The upper end of a fixed 1.5 mm hardened pin in a servo gearbox needs a seat, set in an aluminium cover. The cover's pocket is 4 mm across and 2.65 mm deep; measured from its floor, the pin's tip stops at 0.85 mm, and a hardened gear turning on the pin ends at 2.95 mm and needs 0.15 mm of end float against the seat. At stall the pin pushes sideways with about 210 N, and the gear may rub on the seat's face at up to 850 rpm, in grease. The pin has to find its way in blind as the cover is closed. 10,000 seats are used a year.

One piece has to hold the pin and also act as the gear's thrust face, so it is phosphor bronze, which runs well against hardened steel. It is turned from rod and reamed.

The length is 2.95 − 0.15 = 2.8 mm, so the seat stands 0.15 mm proud of its pocket and the gear touches bronze, never the cover.

The outside is 4.02 mm, a light press in the 4 mm pocket. The bore is 1.51 mm and goes right through. Its mouth has a 0.3 mm chamfer that catches the pin when the cover goes on blind; the pressed-in end has the same chamfer outside.

With chamfers taken off, the pin bears on about 1.5 mm of length: 210 / (1.5 x 1.5) = 93 MPa. Bronze takes that, as the pin doesn't turn.

The part in FreeCAD (millimetres):

```python
"""Small pin seat. z = 0 is the face that the gear runs on and the pin enters; the end at z = 2.8 is pressed in first, against the pocket's floor."""

import FreeCAD as App
import Part
from FreeCAD import Vector

LEAD_IN = 0.3
SEAT_L = 2.8
SEAT_PRESS = 0.02
SECOND_PIN = {"d": 1.5, "seat_d": 4, "seat_play": 0.01}  # seat_d is the pocket's diameter


def rim_edge(part, d, z):
    """The round edges of that diameter at that height."""
    return [e for e in part.Edges if isinstance(e.Curve, Part.Circle) and abs(2 * e.Curve.Radius - d) < 1e-4 and abs(e.Curve.Center.z - z) < 1e-4]


axle = SECOND_PIN

outer, bore = axle["seat_d"] + SEAT_PRESS, axle["d"] + axle["seat_play"]
seat = Part.makeCylinder(outer / 2, SEAT_L)
seat = seat.cut(Part.makeCylinder(bore / 2, SEAT_L))
seat = seat.makeChamfer(LEAD_IN, rim_edge(seat, bore, 0) + rim_edge(seat, outer, SEAT_L))

result = seat
Part.show(result)
```
